The ankle of a small robot has two crossed axes, and this block joins them. It is screwed to the foot servo's horn and hangs between the ears of a fork. Ten a year.

Datum: where the axes cross; x along the fork's axis, y toward the servo. The fork's ears have a radius of 9 mm and stand 16 mm apart. The inner rings of their bearings face each other at x ±7, and one M3 screw runs through both and the block. The rings are about 4.8 mm across, and the shields round them lie 0.3 mm deeper, out to 9 mm.

The horn's face is at y 12.75. It is 20.5 mm across, with a boss 8 × 2 and eight M2 threads on a 16 mm circle. The fork tilts ±25° about x. Seen upright, it closes over the gap 12.5 mm above the axes, and from there to 20 mm it is cut back to y 3 on the servo's side.

The servo gives up to 3.0 N m about y, in both directions.

Between the ears sits a barrel 15 mm in diameter and 13 long. A pad 6.5 mm across and 0.5 high on each end brings it to 14 mm, so it touches only the inner rings. The M3 screw has a 3.1 mm hole.

The horn flange is wider than the gap between the ears, so it has to start outside them. It begins at y 9.75, which clears the 9 mm ears by 0.75 mm and leaves 3 mm under the screw heads. With the fork tilted 25° toward the servo, its cut-back face stays 1.5 mm from the flange's top edge. Four of the horn's eight threads are used, the ones above and below the neck, and their counterbores run straight through for the driver.

The neck between barrel and flange is 13 × 10 mm. At 3.0 N m it sees about 10 MPa in torsion, so I print it solid. ABS on the horn face gives a flat seat, and an 8.3 mm bore centres the block on the boss.

CAD program (build123d, mm):

```python
"""Drive block. The ankle's cross block, screwed to the foot servo's horn."""

import math
from build123d import *

CHAIN_GAP = 63.5
SERVO_T = 34
HORN_D = 20.5
HORN_T = 2
HORN_CIRCLE = 16
PILOT_D = 8
PILOT_H = 2
LAND = 3.5
M2_HOLE = 2.3
M2_BORE = 4.2
LEAD_IN = 0.3
BLOCK_D = 15
BLOCK_L = 13
BLOCK_PAD = 0.5
BLOCK_PAD_D = 6.5
BLOCK_FLANGE = 3
BLOCK_HOLE = 3.1
BLOCK_REACH = CHAIN_GAP / 2 - SERVO_T / 2 - HORN_T - BLOCK_FLANGE
CUT = Mode.SUBTRACT


def block(x, y, z, mode=Mode.ADD):
    """A box between the given pairs of limits."""
    with Locations((min(x), min(y), min(z))):
        Box(abs(x[1] - x[0]), abs(y[1] - y[0]), abs(z[1] - z[0]), align=Align.MIN, mode=mode)


def rod(at, along, d, length, mode=Mode.ADD):
    with Locations(Plane(at, z_dir=along)):
        Cylinder(d / 2, length, align=(Align.CENTER, Align.CENTER, Align.MIN), mode=mode)


def bore(at, along, d, depth):
    rod(at, along, d, depth, CUT)


def screw_hole(seat, along, hole, head, sunk, depth=LAND + 1):
    """A clearance hole from a screw head's seat, and the counterbore behind it."""
    bore(seat, along, hole, depth)
    bore(seat, -Vector(along), head, sunk)


def polar(r, degrees):
    return r * math.cos(math.radians(degrees)), r * math.sin(math.radians(degrees))


def led_bore(at, along, d, depth):
    """A bore with a lead-in chamfer at its mouth."""
    bore(at, along, d, depth)
    with Locations(Plane(at, z_dir=along)):
        Cone(d / 2 + LEAD_IN, d / 2 - LEAD_IN, 2 * LEAD_IN, align=(Align.CENTER, Align.CENTER, Align.MIN), mode=CUT)


def block_barrel():
    """The pads for the inner rings, and the hole for the M3 screw."""
    rod((-BLOCK_L / 2 - BLOCK_PAD, 0, 0), (1, 0, 0), BLOCK_PAD_D, BLOCK_L + 2 * BLOCK_PAD)
    bore((-BLOCK_L, 0, 0), (1, 0, 0), BLOCK_HOLE, 2 * BLOCK_L)


def drive_holes():
    return [polar(HORN_CIRCLE / 2, a) for a in (67.5, 112.5, 247.5, 292.5)]


face = BLOCK_REACH + BLOCK_FLANGE
with BuildPart() as p:
    rod((-BLOCK_L / 2, 0, 0), (1, 0, 0), BLOCK_D, BLOCK_L)
    block((-BLOCK_L / 2, BLOCK_L / 2), (0, BLOCK_REACH), (-5, 5))
    rod((0, BLOCK_REACH, 0), (0, 1, 0), HORN_D, BLOCK_FLANGE)
    led_bore((0, face, 0), (0, -1, 0), PILOT_D + 0.3, PILOT_H + 0.2)
    for x, z in drive_holes():
        screw_hole((x, BLOCK_REACH, z), (0, 1, 0), M2_HOLE, M2_BORE, 2 * BLOCK_D)
    block_barrel()

result = p.part
```
